Under the trays of a serving robot, a round tub catches spills above the electronics. This is its floor. Sizes from the tub's centre, x forward:

- Wall: inside radius 252 mm, cut off by a flat panel at x = 196. The panel is 3 mm thick and ends at y = ±153, so a slot stays open between it and the wall, 5.4 mm wide at x = 196 and 1.6 mm at x = 199.
- A pillar passes through: x = −208 to −163, y = ±100, corners 14 mm. It rises 700 mm above the floor and is already standing.
- Six blocks at the wall support the floor from below, at bearings ±45°, ±90° and ±145°.
- Access to the electronics: a lid, x = −106 to 147 and y = ±197, lies over the opening, 2 mm above the floor, on a foam gasket 6 mm wide and 3 mm thick before it is squeezed. It is carried by four 6.3 mm posts at (−75, ±177) and (116, ±177).
- All joints must be watertight, with food-grade sealant.
- It bears spills, wiping and the push of the squeezed gasket, no other load.
- 500 a year.

A flat sheet on six blocks does the job, so it is laser cut from 3 mm aluminium 5052 with no tool at all, then drilled, tapped and painted against cleaners. ABS would do for spills and wiping, and save 0.46 of the 0.75 kg, but it is too limp for the gasket's push.

The outline stays 2 mm inside wall and panel, and the pillar's hole is 2 mm larger all round. That gap takes a sealant bead 2 mm wide and 3 mm deep, and also the tolerance of a hot-rolled wall. The bead stretches by the 0.3 mm that the plastic wall outgrows the aluminium when both warm by 20 °C. In the two front corners the sealant must also fill the slot beside the panel, or spills run down through it. Since the hole is closed, the floor is lowered over the pillar from above.

The access opening is 223 × 364 mm with 20 mm corners. It lies 15 mm inside the lid's edge, enough for a row of screws on 6 mm spacers and, outside it, the 6 mm gasket, with 1 mm between and beside them. It clears the lid's posts by 1.3 mm, at its rounded corners. At its narrowest, by the pillar's rear corners, the sheet is still almost 22 mm wide. The lid stands on its own posts, but it squeezes the gasket by 1 mm. The foam then presses with about 0.05 N/mm² × 6 mm = 0.3 N per mm of its length. In ABS the strip in front of the opening, even with its outer edge held by the sealant, would twist down by 1 mm at about 0.015 N per mm, so the gasket would go slack there and the lid would leak. Aluminium is about 30 times as stiff, but by itself it would still sink by 0.4 mm, and the lid would bow up between its posts.

So 18 M3 screws, at most 65 mm apart, draw lid and floor together. Their threads are in the floor, 4 mm from the opening's edge, and a spacer 2 mm thick is glued round each. Between two screws the gasket pushes with 0.3 × 65 = 20 N. Even a strip 20 mm wide then bends by only 5 × 0.3 × 65⁴ / (384 × 70 000 × 45) = 0.02 mm, so the gasket keeps its squeeze. The lid's designer is asked for 18 holes of 3.4 mm over these threads, at the places that the program lists, and for sealing washers under the screws' heads. While the sealant sets, the lid is screwed to its posts and to the floor, because the floor can shift by 2 mm in its gap, but the holes allow only 0.2 mm.

The part in FreeCAD (millimetres):

```python
"""Tub floor."""

import math
import FreeCAD as App
import Part
from FreeCAD import Vector

PANEL = 3  # aluminium sheet
B_R = 252
PILLAR_X = 199
REAR_PILLAR = (-208, -163, -100, 100)
TUB_LID = (-91, 132, -182, 182)  # the opening under the lid
LID_SCREWS = [(x, y) for x in (-95, 136) for y in (-160, -96, -32, 32, 96, 160)] + [(x, y) for x in (-45, 20, 85) for y in (-186, 186)]
LID_DRILL = 2.5  # tapped M3
TUB_SEAL = 2


def oblong(x0, x1, y0, y1, r=0):
    box = Part.makeBox(x1 - x0, y1 - y0, PANEL, Vector(x0, y0, 0))
    if r:
        box = box.makeFillet(r, [e for e in box.Edges if e.BoundBox.ZLength > PANEL / 2])
    return box


def pillar_way(play):
    return oblong(REAR_PILLAR[0] - play, REAR_PILLAR[1] + play, REAR_PILLAR[2] - play, REAR_PILLAR[3] + play, 14 + play)


def tub_outline(inset):
    disc = Part.makeCylinder(B_R - inset, PANEL)
    return disc.common(oblong(-300, PILLAR_X - PANEL - inset, -300, 300))


def tub_opening(lap):
    return oblong(*[v + math.copysign(lap, v) for v in TUB_LID], 20 + lap)


holes = [Part.makeCylinder(LID_DRILL / 2, PANEL + 2, Vector(x, y, -1)) for x, y in LID_SCREWS]

result = tub_outline(TUB_SEAL).cut([pillar_way(TUB_SEAL), tub_opening(0)] + holes)
Part.show(result)
```
